- Holds a 0.45 kg position switch outside the wall of a conveyor lane on a greenhouse cart.
- The switch looks up at a steel flag that passes 5 mm above its head, so its seat must be flat and stay level.
- Datum: the wall's outer face, at the switch's middle and the height of its seat.
- The switch's foot is 132 mm long and reaches from 10 to 74 mm out. Its body, 84 mm long, also stands on the seat and starts 4 mm out. Its two M6 screws stand at ±55 mm along the wall, 62 mm out, and go in from above.
- The wall is 5 mm thick. It has a window for the switch's head, from -100 to +90 mm along the wall, starting 12 mm above the seat.
- The lane gets wet and is never painted.
- Yearly need: 48.

A seat at right angles to a wall is what rolled angle already offers. I saw 80 x 40 x 6 mm S235 angle to length, drill and tap it in a jig, and weld it on before the lane is galvanised. The threads are cleared of zinc afterwards. Nothing is folded.

The 80 mm leg lies flat and carries the switch, with 6 mm to spare beyond its foot. The 40 mm leg hangs down along the wall, out of the window's way, and gives the weld a depth that keeps the seat from tilting. Along the seat the weld's legs stay within 3 mm, because the switch's body starts 4 mm from the wall.

The switch alone would need about 132 mm. I make the ledge 240 mm long, so that it passes the window's ends by 20 and 30 mm and stiffens the thin wall where it has been cut away. The two M6 holes are tapped through 6 mm of steel, one diameter, so no nut has to be held from below.

The part in FreeCAD (millimetres):

```python
"""Ledge, drawn upside down: the origin is the datum, the seat is the face at z = 0, y points out from the wall and z points down."""

import FreeCAD as App
import Part
from FreeCAD import Vector

SWITCH_FOOT = (55, 62)
LEDGE = (80, 40, 6)
LEDGE_L = 240


def angle_section(length, section):
    """Along x, its heel on the axis and its legs along y and z."""
    w, h, wall = section
    outline = [(0, 0), (w, 0), (w, wall), (wall, wall), (wall, h), (0, h)]
    points = [Vector(-length / 2, y, z) for y, z in outline]
    profile = Part.Face(Part.makePolygon(points + points[:1]))
    return profile.extrude(Vector(length, 0, 0))


def pairs(x, v):
    return [(-x, v), (x, v)]


ledge = angle_section(LEDGE_L, LEDGE)
for x, y in pairs(*SWITCH_FOOT):
    ledge = ledge.cut(Part.makeCylinder(6 / 2, LEDGE[2], Vector(x, y, 0)))

result = ledge
Part.show(result)
```
